Behind the rear bearing of our gas turbine is a round tunnel that opens into the exhaust. It needs a lid that keeps gas at 630 °C away from the bearing and can be taken off for service.

The lid lies on the hub's flat rear end, a ring from 1,638 to 1,748 mm in diameter, centred on the shaft. The ring has four M20 threads on a 1,710 mm circle, at 45 degrees to the level split, so two are in each half of the hub.

Blower air cools the hub, while the lid faces the gas and may run 550 K hotter. It has to stay centred all the same. A heat shield surrounds it, so even when hot it must stay within 1,815 mm in diameter. There is no load beyond its own weight, taken 1.5 times in carriage. Twelve a year.

A flat disc closes the tunnel. The difficulty is that it grows and the hub doesn't. At the bolts, 855 mm from the centre, the growth is 855 x 0.000017 x 550 = 8 mm. Round holes would load the bolts sideways or buckle the disc.

So each bolt passes through a radial slot, 22 mm wide and with 8 mm of travel. When cold, the bolt stands at the slot's outer end, and the disc then slides outward past it. The bolts are only made snug, to let it slide. Four slots that all point at the centre keep the disc central, hot or cold.

The diameter is 1,790 mm. That covers the hub's end face with 21 mm to spare all round, and grows to about 1,807 mm, inside the limit.

I use 15 mm plate of stainless 310 for the hot gas. Cutting gives the outline and the slots in one setting, and nothing needs machining.

A plain disc couldn't be taken off safely: it weighs 1.79² x 0.785 x 0.015 x 7,900 = 298 kg and has nothing to lift it by. So a lug of the same plate, 100 mm high and standing out 100 mm, is set upright and welded all round to the gas side, 750 mm straight above the centre. With it the lid weighs 299 kg. A 30 mm hole in the lug, 65 mm out from the lid's face, takes a shackle and keeps the sling clear of the heat shield, which ends 25 mm out from that face.

The lid's weight bends the lug at its weld with only 299 x 9.81 x 65 / (15 x 100² / 6) = 8 N/mm². Once unbolted, the lid hangs 5.5 degrees out of upright with its foot outward, so someone must steady the foot as the last bolt comes out.

CAD program (build123d, mm):

```python
"""Tunnel cover."""

from build123d import *

CLEARANCE = {12: 13.5, 16: 17.5, 20: 22, 24: 26, 27: 30, 30: 33, 36: 39, 42: 45, 48: 52, 56: 62, 64: 70, 72: 78}  # ISO 273 medium
UP = (Align.CENTER, Align.CENTER, Align.MIN)


def spaced(count, first=None):
    """Even clock angles, astride the casing split unless the first is given."""
    return [(180 / count if first is None else first) + 360 * k / count for k in range(count)]


def circle_of(d, count, z=0, first=None):
    return [Rot(0, 0, a) * Pos(d / 2, 0, z) for a in spaced(count, first)]


COVER_T = 15
TUNNEL_COVER_D, TUNNEL_COVER_BOLT, TUNNEL_COVER_SPOTS = 1790, 20, circle_of(1710, 4, COVER_T)  # the bolts are M20
TUNNEL_COVER_GROWTH = 8  # the hot cover slides outward on the cooled hub; its bolts are only snug, in radial slots
LIFTING_LUG, LIFTING_LUG_R, SHACKLE_D, SHACKLE_REACH = 100, 750, 30, 65  # height and depth; place above the centre; its hole, and how far that is from the cover's face

with BuildPart() as cover:
    Cylinder(TUNNEL_COVER_D / 2, COVER_T, align=UP)
    with BuildSketch(*[Plane(spot * Pos(-TUNNEL_COVER_GROWTH / 2, 0, 0)) for spot in TUNNEL_COVER_SPOTS]):
        SlotCenterToCenter(TUNNEL_COVER_GROWTH, CLEARANCE[TUNNEL_COVER_BOLT])
    extrude(amount=-COVER_T, mode=Mode.SUBTRACT)
    with Locations((LIFTING_LUG_R, 0, COVER_T)):  # x points up; the lug is welded all round to the gas side
        Box(LIFTING_LUG, COVER_T, LIFTING_LUG, align=UP)
    with Locations(Pos(LIFTING_LUG_R, 0, COVER_T + SHACKLE_REACH) * Rot(90, 0, 0)):
        Cylinder(SHACKLE_D / 2, 2 * COVER_T, mode=Mode.SUBTRACT)

result = cover.part
```
